The lower end of a boom's lift cylinder is pinned to a slewing mast through this part. The mast is a 150 mm square tube that presents a rounded corner to the front. The pin's axis is horizontal, square to the cylinder, and lies 124 mm ahead of that corner.

The cylinder ends in a fork with a 22 mm slot, whose floor is 42 mm from the pin. The 25 mm pin turns in a bush of 30 mm outside diameter and 20 mm length, pressed into this part. The cylinder leans forward between 15° and 36° from vertical. It pushes down on the pin with up to 20.9 kN and pulls up with up to 7.1 kN, with every core taken. Outdoors; 80 a year.

At 15° the push has 20.2 kN of vertical force, 124 mm from the mast: 2.5 kN m at the root. I use 20 mm S355 plate, which fills the bush's length and leaves 1 mm on each side in the fork.

The root is 160 mm high, so bending there is about 29 MPa (20 × 160² / 6 = 85,300 mm³). That is low on purpose, because the weld sees every core. Most of the height, 130 mm, lies below the pin, and the lower edge slopes up to the nose like a bracket. Standing on the tube's corner, the plate feeds both mast walls directly.

Round the pin the edges are 30 mm away with 25 mm corners, which leaves 15 mm of steel beside the bore and stays clear of the fork's floor. The blank is plasma cut, and the bore is reamed after welding, when the plate has stopped moving. A 1 mm chamfer on one side starts the bush.

The model, in CadQuery:

```python
"""Foot lug."""

import math
import cadquery as cq

LEAD_IN = 1
SLEW_Y = 305
MAST = 150
MAST_R = 12
FOOT_PIN = (530, 2850)
LUG_T = 20
LUG_R = 30
FOOT_LUG_DROP = 130
LUG_BUSH = 30  # the lift cylinder's pins turn in oiled bronze
MAST_CORNER = MAST / math.sqrt(2) - MAST_R * (math.sqrt(2) - 1)


def lug(bore, radius, *corners):
    """A cylinder's lug, with the pin at the origin."""
    return (
        cq.Workplane("XY")
        .polyline(corners)
        .close()
        .extrude(LUG_T)
        .edges("|Z")
        .edges(">X")
        .fillet(radius)
        .faces(">Z")
        .workplane(origin=(0, 0, LUG_T))
        .cskHole(bore, bore + 2 * LEAD_IN, 90)
    )


root = SLEW_Y + MAST_CORNER - FOOT_PIN[0]

result = lug(LUG_BUSH, LUG_R - 5, (root, LUG_R), (root, -FOOT_LUG_DROP), (LUG_R, -LUG_R / 2), (LUG_R, LUG_R))
```
